Three of these hold a gilt table automaton off the counter. A winding key hangs 10.4 mm below its thin bottom cover and has to turn freely above the table, yet the cover should sit no higher than 15 mm. Each foot is held from above by an M3 screw that stands 4.6 mm out of the cover, and clamps the cover against a 10 mm round spacer. The piece weighs about 11 N, and someone may press on it with another 30 N, at worst all over one foot. The feet are in plain sight and should look like part of the ornament. Yearly need: 450.

The foot is 12.6 mm high, so the key clears the table by 2.2 mm. It is turned from C360 brass in one set-up, tapped in the same chucking so that thread and seat are square, then gilded.

The top is a flat flange of 12 mm, wider than the spacer, so the thin cover is clamped over the spacer's whole face. The M3 hole is 5.5 mm deep; the screw enters 4.6 mm and cannot bottom before the cover is tight.

Below the flange the profile is free for looks: a waist, a bead of 8.2 mm and a slender tapered toe. The waist is 5.6 mm, which leaves 1.3 mm of brass round the thread. The toe stands on 3.4 mm. With 41 N on one foot that is 41 / 9.1 = 4.5 MPa, which brass carries easily.

The model, in build123d:

```python
"""Foot."""

import math
from build123d import *

LEAD_IN = 0.2
FOOT_H = 12.6
FOOT_TAPPED = 5.5


def path(points, close=False):
    """A line through (x, y), or (x, y, radius) where the corner is rounded."""
    spots, count, stops = [Vector(p[0], p[1]) for p in points], len(points), []
    for k, point in enumerate(points):
        here = spots[k]
        if len(point) < 3:
            stops.append((here,))
            continue
        back, on = (spots[k - 1] - here).normalized(), (spots[(k + 1) % count] - here).normalized()
        half = math.acos(back.dot(on)) / 2
        reach, sag = point[2] / math.tan(half), point[2] / math.sin(half) - point[2]
        stops.append((here + back * reach, here + (back + on).normalized() * sag, here + on * reach))
    edges = []
    for k, stop in enumerate(stops):
        if len(stop) == 3:
            edges.append(Edge.make_three_point_arc(*stop))
        if (close or k < count - 1) and (stops[(k + 1) % count][0] - stop[-1]).length > 1e-6:
            edges.append(Edge.make_line(stop[-1], stops[(k + 1) % count][0]))
    return Wire(edges)


def outline(points, plane=Plane.XY):
    """The face inside such a line, looking the way of the plane."""
    face = Face(path(points, close=True))
    return plane * (face if face.normal_at().Z > 0 else -face)


def half_section(*points):
    """(radius, height) points of a piece that is turned about z."""
    return outline(points, Plane.XZ)


with BuildPart() as foot:
    revolve(half_section((0, 0), (1.7, 0), (1.9, 0.2), (2.2, 4.2), (4.1, 4.6, 1.3), (4.1, 7.4, 1.1), (2.8, 8.2, 0.6), (2.8, 9.6, 0.6), (6, 10.2, 0.8),
                         (6, FOOT_H - LEAD_IN), (6 - LEAD_IN, FOOT_H), (0, FOOT_H)))
    with Locations((0, 0, FOOT_H)):
        Hole(1.5, FOOT_TAPPED)

result = foot.part
```
